Closes a robotic mower's electronics tub against rain and hose; 20,000 a year. Datum: ground under the rear axle, z up, nose toward -y, mm.
- Tub rim: plane z=149.6+0.08y. Half outline (x,y,radius): (66,-424,30) (118,-388,40) (136,-345,40) (136,-156,10) (112,-128,10) (112,66,24) (50,82,150). A 3 mm cord lies 1.5 outside it.
- 3.9 mm screws at ±x: (91,-430) (135,-388) (146,-330) (146,-268) (146,-208) (146,-150) (121,-88) (121,-48) (42,89) (31,-431).
- Two 8 mm guide rods, (±58,-198), tops at z=208; the cutter's slide stops at z=201.
- Height cam on (0,-207): stem radius 8.7 at z=146, 8 at z=207.8, then a 12 mm shaft. Its detent wheel lies at z=216, with a 6 mm sprung ball 15 ahead; 288° turn, 3 N m at the ends.
- Handle screws (±65,104), seat z=157; 170 N upward at y=109.
- M12 sockets (±80,-52).
- Rubber posts (±120,52), seat z=158. Their M4 screws come from below, through tub and lid.
- Shell, floating on rubber posts: a hit moves it 10 mm rearward, until four ribs under its bonnet (x=±20 and ±50) meet the lid's front wall, or 4 mm sideways, until a boss at y=-299 meets the lid's flange at x=±151.
- Sensor board screw (-17,-380), z=144.5.

Rods, cam, handle and seal all need seats on one stiff piece, so I mould it in PP-GF30 with 3 mm walls, parted in the rim's plane. The roof stands 34 mm above the rim, with five cross ribs beneath, and a tower rises to z=211 over the cutter.

The cam would wobble in a 3 mm wall. It runs in a sleeve 30 mm long that follows the stem's taper with 0.3 mm of play, so it tilts by about 0.6° at most. An arc on the tower meets the detent wheel's lug and ends the turn.

Side screws stand about 60 mm apart, as far back as y=-48, to keep the cord squeezed between them. From there it is 100 mm to the rubber posts' screws, which clamp the rim too, and 86 mm on to the tail's. The dome's wall bridges these gaps: 3 mm thick and 34 mm high, it sags by about 0.03 mm over 100 mm when the cord pushes with 1 N/mm. Level pads give the sockets' O-rings a flat seat in the sloping roof.

Each handle lug carries 85 N some 36 mm out from the dome. With a rib 2.4 mm thick and 11.5 mm deep on the 14 × 3 mm lug, the section modulus is about 120 mm³, and the stress 26 MPa.

CAD program (build123d, mm):

```python
"""Lid. Closes the tub, steadies the guide rods, and carries the height cam in a long sleeve, its detent, the handle and the sockets of the shell's leads"""

import math
from functools import cache
from build123d import *

CUTTER_Y = -198
CUT_HIGH = 60
DIAL_Y = -207
DIAL_SWING = 288
WALL = 3
THIN = 2.5
DRAFT = 1
LEAST_DRAFT = 0.6
BIG, SMALL = 3.9, 2.9  # thread-forming screws
PILOT = {BIG: 3.1, SMALL: 2.3}
CLEAR = {BIG: 4.5, SMALL: 3.4}
BOSS = {BIG: 8, SMALL: 6}
CORNER_R = WALL / 2
ROOT_R = 0.8
POSTS = [(144, -364, 122, 20), (141, -134, 140, 45), (120, 52, 158, 45)]  # x, y, seat and length of the shell's rubber posts
BUMP_AT = (0, -380)
BUMP_Z = 144.5
RIM_Z = 149.6
RIM_SLOPE = 0.08
LID_RISE = 34
TOWER_Z = 211
RIM = [(66, -424, 30), (118, -388, 40), (136, -345, 40), (136, -156, 10), (112, -128, 10), (112, 66, 24), (50, 82, 150)]
SIDE_FLANGE, FLANGE_HOLES = (151, -340, -172), [(147, -302), (147, -180)]
LID_SCREWS = [(91, -430, 125), (135, -388, 157), (146, -330, 180), (146, -268, 180), (146, -208, 180), (146, -150, 200),
              (121, -88, 180), (121, -48, 180), (42, 89, 270)]  # x, y and the direction to the wall
NOSE_SCREW = (31, -431)
FLANGE = 6
VENT_THREAD = 12
LID_SOCKET = (80, -52)
HALL_REACH = 17
HALL_PEG = 9
HANDLE_SCREW = (65, 104)
HANDLE_Z = 157
CUP_TOP = 134
ROD_X = 58
ROD_D = 8
LUG_Z = (CUP_TOP - 44, CUP_TOP + 5)
OVERTRAVEL = 1
BUSH_FLANGE = 1
CAM_FLOOR = 143
CAM_SHAFT = 12
DETENT_R = 15
DETENT_Z = 216
DETENT_SEAT = 201.5
LUG_HALF = 12
CAM_STEM, CAM_SHOULDER, CAM_GUIDE, CAM_PLAY = (8.7, 8), TOWER_Z - WALL - 0.2, 178, 0.3  # radii of the cam's stem at its floor and shoulder; it runs in a sleeve of the lid down to CAM_GUIDE


def tan(degrees):
    return math.tan(math.radians(degrees))


def both(half):
    """A right half, listed counter-clockwise, with its mirror image."""
    return [*half, *[(-x, *rest) for x, *rest in reversed(half) if x]]


def oblong(width, length, r, x=0, y=0):
    return [(x + i * width / 2, y + j * length / 2, r) for i, j in ((1, -1), (1, 1), (-1, 1), (-1, -1))]


def outline(corners, grow=0.0):
    """The wire round counter-clockwise corners (x, y, radius), grown outward."""
    spots, runs = [Vector(*c[:2]) for c in corners], []
    for k, corner in enumerate(corners):
        a, b = (spots[k] - spots[k - 1]).normalized(), (spots[(k + 1) % len(spots)] - spots[k]).normalized()
        turn = math.atan2(a.cross(b).Z, a.dot(b))
        tip = spots[k] + Vector(a.Y + b.Y, -a.X - b.X) * (grow / (1 + a.dot(b)))
        r = max(corner[2] + math.copysign(1, turn) * grow, 0.3) if corner[2:] and corner[2] else 0
        reach = r * abs(math.tan(turn / 2))
        runs.append((tip - a * reach, tip + (b - a).normalized() * (r / math.cos(turn / 2) - r), tip + b * reach) if r else (tip,))
    edges = []
    for run, following in zip(runs, runs[1:] + runs[:1]):
        edges += [Edge.make_three_point_arc(*run)] if run[1:] else []
        edges.append(Edge.make_line(run[-1], following[0]))
    return Wire(edges)


def profile(corners, grow=0.0):
    return Face(outline(corners, grow))


def stack(*levels):
    """A ruled solid through outlines, each given as (z or plane, corners, grow)."""
    return Solid.make_loft([(at if isinstance(at, Plane) else Plane.XY.offset(at)) * outline(*rest) for at, *rest in levels], ruled=True)


def drafted(corners, root, end, grow=0.0, draft=DRAFT):
    """A prism that has the outline's size at z = end and widens toward z = root."""
    return stack((root, corners, grow + abs(end - root) * tan(draft)), (end, corners, grow))


def post(x, y, root, end, d, draft=DRAFT):
    """A round boss or pin of diameter d at z = end, which widens toward z = root."""
    at = Plane((x, y, end), x_dir=(1, 0, 0), z_dir=(0, 0, math.copysign(1, root - end)))
    length = abs(root - end)
    return Solid.make_cone(d / 2, d / 2 + length * tan(draft), length, at) if draft else Solid.make_cylinder(d / 2, length, at)


def hole(x, y, mouth, floor, d, lead=0.5):
    """A cored hole with a lead-in at its mouth; a deep one has draft beyond its first 5 mm."""
    way, depth, r = math.copysign(1, floor - mouth), abs(floor - mouth), d / 2
    deep = [(r, 5), (r - (depth - 5) * tan(LEAST_DRAFT), depth)] if depth > 7.5 else [(r, depth)]
    points = [(0, -0.2), (r + lead, -0.2), (r + lead, 0), (r, lead), *deep, (0, depth)]
    return turned([(u, mouth + way * v) for u, v in points]).translate((x, y, 0))


def turned(points):
    """A solid of revolution about z through (r, z) or (r, z, radius)."""
    return Solid.revolve(Plane.XZ * profile(points), 360, Axis.Z)


def sector(r0, r1, middle, half, z0, z1):
    """A piece of a ring, half degrees to each side of its middle."""
    return Solid.revolve(Plane.XZ * profile([(r0, z0), (r1, z0), (r1, z1), (r0, z1)]), 2 * half, Axis.Z).rotate(Axis.Z, middle - half)


def take(*solids):
    """Cuts solids from the part that is being built."""
    add(list(solids), mode=Mode.SUBTRACT)


def sharp_edges(shape, hollow, least=55):
    """The inside corners (hollow) or the outside edges of a shape at which its faces turn by more than so many degrees."""
    normals, found = {}, []
    for face in shape.faces():
        for edge in face.edges():
            normal = face.normal_at(edge @ 0.5)
            if edge in normals and normal.get_angle(normals[edge]) > least and (normals[edge].cross(normal).dot(edge % 0.5) > 0) == hollow:
                found.append(edge)
            normals[edge] = normal
    return ShapeList(found)


def rounded(shape, r, where=lambda edge: True, hollow=False, least=55):
    """A body with a radius on its sharp outside edges, or in its inside corners."""
    return shape.solid().fillet(r, sharp_edges(shape, hollow, least).filter_by(where))


def across(points, half=400, grow=0.0):
    """A side view (y, z), drawn across the machine."""
    return Solid.extrude(Plane.YZ.offset(-half) * profile(points, grow), (2 * half, 0, 0))


def rib(a, b, root, end, thick=1.6):
    """A drafted rib between two points of the plan."""
    middle, run = (Vector(*a) + Vector(*b)) / 2, Vector(*b) - Vector(*a)
    return drafted(oblong(run.length, thick, 0), root, end, draft=0.7).rotate(Axis.Z, math.degrees(math.atan2(run.Y, run.X))).translate(middle)


def pairs(places):
    return [(side * x, *rest) for x, *rest in places for side in (1, -1)]


def rim_z(y):
    return RIM_Z + RIM_SLOPE * y


def layer(low, high):
    """What lies between two planes parallel to the tub's rim."""
    return across([(y, rim_z(y) + lift) for y, lift in ((-520, low), (200, low), (200, high), (-520, high))])


def rim_band(low, high, outer, inner=None):
    band = drafted(both(RIM), 90, 200, outer, 0)
    return (band if inner is None else band.cut(drafted(both(RIM), 80, 210, inner, 0))) & layer(low, high)


def ear(x, y, toward, r, spread, reach, low, high):
    """A lug on the rim, whose root lies in the direction toward."""
    shape = [(-r, -r, r - 0.5), (reach, -r - spread), (reach, r + spread), (-r, r, r - 0.5)]
    return drafted(shape, 90, 200, draft=0).rotate(Axis.Z, toward).translate((x, y, 0)) & layer(low, high)


def lid_screws():
    return [(side * x, y, 90 + side * (toward - 90)) for x, y, toward in LID_SCREWS for side in (1, -1)]


def lug_reach(x, y):
    """From a lug's centre into the rim's flange."""
    return outline(both(RIM)).distance_to((x, y, 0))


def nose_ear(x, y, low, high):
    """A short lug, which the bonnet clears at the end of its stroke."""
    return ear(x, y, 90, 5.5, 4, lug_reach(x, y), low, high)


@cache
def dome(depth):
    """The lid's body, with the tower over the cutter."""
    nose = RIM[0][1]
    roof = across([(nose - 30, 60), (120, 60), (120, rim_z(120) + LID_RISE), (nose + 34, rim_z(nose + 34) + LID_RISE, 20), (nose - 30, rim_z(nose) - 3)], grow=-depth)
    tower = drafted(oblong(142, 112, 33, 0, CUTTER_Y + 4), 150, TOWER_Z - depth, -depth, 3)
    body = (drafted(both(RIM), 100 - depth, 200, -5.5 - depth, 2.5) & roof).fuse(tower)
    return rounded(rounded(body, CORNER_R + WALL - depth, lambda e: e.center().Z > 110), CORNER_R + depth, hollow=True)


def socket_seat():
    return round(rim_z(LID_SOCKET[1]) + LID_RISE + 1.5)


def lid_pads(grow):
    """Level seats for the two sockets in the sloping roof."""
    return [post(x, y, socket_seat() - 6, socket_seat() - grow, 30 - 2 * grow, 10) for x, y in pairs([LID_SOCKET])]


def cam_stem(z):
    """The radius of the height cam's tapered stem."""
    low, high = CAM_STEM
    return high + (low - high) * (CAM_SHOULDER - z) / (CAM_SHOULDER - CAM_FLOOR - WALL)


rods, rod_stop, ceiling = pairs([(ROD_X, CUTTER_Y)]), CUT_HIGH + OVERTRAVEL + LUG_Z[1] + BUSH_FLANGE, TOWER_Z - WALL
ball, journal = (0, DIAL_Y - DETENT_R), DETENT_Z - 0.3
bump, (edge, y0, y1) = (BUMP_AT[0] - HALL_REACH, BUMP_AT[1]), SIDE_FLANGE
screws = lid_screws() + pairs([NOSE_SCREW])
bore, mouth_r = (cam_stem(z) + CAM_PLAY / 2 for z in (ceiling, CAM_GUIDE))
with BuildPart() as room:
    add([dome(WALL), *lid_pads(WALL)])
    take(*[post(x, y, TOWER_Z, rod_stop, 13.5) for x, y in rods], *[rib((x + math.copysign(5, x), y), (x + math.copysign(12, x), y), TOWER_Z, rod_stop + 1, 3) for x, y in rods],
         post(*ball, TOWER_Z, DETENT_SEAT - THIN, 10.4), post(*bump, 160, BUMP_Z, BOSS[SMALL]), post(bump[0] + HALL_PEG, bump[1], 160, BUMP_Z, 4),
         post(bump[0] + HALL_PEG, bump[1], BUMP_Z + 1, BUMP_Z - 2.5, 2), post(0, DIAL_Y, TOWER_Z, CAM_GUIDE, 21, LEAST_DRAFT))
    fillet(sharp_edges(room.part, False).filter_by(lambda e: e.center().Z > BUMP_Z + 1 and e.center().Z > rim_z(e.center().Y)), ROOT_R)
    take(*[rib((-150, y), (150, y), rim_z(y) + LID_RISE, rim_z(y) + LID_RISE - 12) for y in (-312, -266, -112, -30, 12)])
with BuildPart() as lid:
    add([dome(0), rim_band(0, WALL, FLANGE)])
    fillet(sharp_edges(lid.part, True).filter_by(lambda e: e.center().Z > rim_z(e.center().Y) + 1), CORNER_R)
    add([*lid_pads(0), drafted(oblong(2 * edge, y1 - y0, 3, 0, (y0 + y1) / 2), 90, 200, draft=0) & layer(0, WALL)])
    add([ear(x, y, toward, 6, 8 * (y < -160), lug_reach(x, y), 0, WALL) for x, y, toward in lid_screws()] + [nose_ear(x, y, 0, WALL) for x, y in pairs([NOSE_SCREW])])
    add([ear(x, y, 90 + math.copysign(90, x), 7, 3, 9, 0, WALL) for x, y, *_ in pairs(POSTS[2:])] + [ear(x, y, 270, 7, 0, 26, 0, WALL) for x, y in pairs([HANDLE_SCREW])])
    take(layer(-100, 0))
    add([post(x, y, rim_z(y) + 1, rim_z(y) + WALL + 0.6, 9) for x, y, *_ in screws] + [post(x, y, z - 2.5, z, 13, 0) for x, y, z, _ in pairs(POSTS[2:])])
    add([post(x, y, HANDLE_Z + 2, HANDLE_Z + 14, BOSS[BIG] + 1) for x, y in pairs([HANDLE_SCREW])] + [post(x, y, HANDLE_Z + 2, HANDLE_Z, 11) for x, y in pairs([HANDLE_SCREW])])
    add([rib((x, y - 3), (x, y - 32), HANDLE_Z + 1.5, HANDLE_Z + 13, 2.4) for x, y in pairs([HANDLE_SCREW])])
    add([post(0, DIAL_Y, TOWER_Z - 1, journal, 19), post(*ball, TOWER_Z - 1, journal - 0.2, 10.4),
         rib((0, DIAL_Y - 8), (0, DIAL_Y - 11), TOWER_Z - 1, journal - 1, 4), post(*bump, BUMP_Z + 7, BUMP_Z + 12, BOSS[SMALL] + 1),
         sector(23, 26.5, 90, 180 - DIAL_SWING / 2 - LUG_HALF, TOWER_Z - 1, DETENT_Z + WALL).translate((0, DIAL_Y, 0))])
    fillet(sharp_edges(lid.part, True).filter_by(lambda e: abs(abs(e.center().X) - HANDLE_SCREW[0]) < 5 and e.center().Y > 70 and e.center().Z > HANDLE_Z + 1), ROOT_R)
    take(room.part)
    take(turned([(0, CAM_GUIDE), (mouth_r + 0.5, CAM_GUIDE), (mouth_r, CAM_GUIDE + 0.5), (bore, ceiling), (0, ceiling)]).translate((0, DIAL_Y, 0)))
    take(post(0, DIAL_Y, ceiling - 1, journal, CAM_SHAFT + CAM_PLAY, LEAST_DRAFT), hole(0, DIAL_Y, journal, journal - 2, CAM_SHAFT + 2.5, 0.3), hole(*ball, journal, DETENT_SEAT, 6.3, 0.3),
         hole(0, DIAL_Y, ceiling, ceiling + 0.7, CAM_SHAFT + 0.2, 0.6), *[post(x, y, rim_z(y) + 4, rim_z(y) - 1, 3, 0) for x, y in pairs(FLANGE_HOLES)],
         *[hole(x, y, rod_stop, ceiling + 0.2, ROD_D + 0.35, 1) for x, y in rods], hole(*bump, BUMP_Z, BUMP_Z + 9.5, PILOT[SMALL]))
    take(*[post(x, y, rim_z(y) + 5, rim_z(y) - 1, CLEAR[BIG], 0) for x, y, *_ in screws + pairs(POSTS[2:])],
         *[hole(x, y, HANDLE_Z, HANDLE_Z + 11.5, PILOT[BIG]) for x, y in pairs([HANDLE_SCREW])],
         *[post(x, y, socket_seat() + 1, socket_seat() - 5, VENT_THREAD + 0.4, 0) for x, y in pairs([LID_SOCKET])])

result = lid.part
```
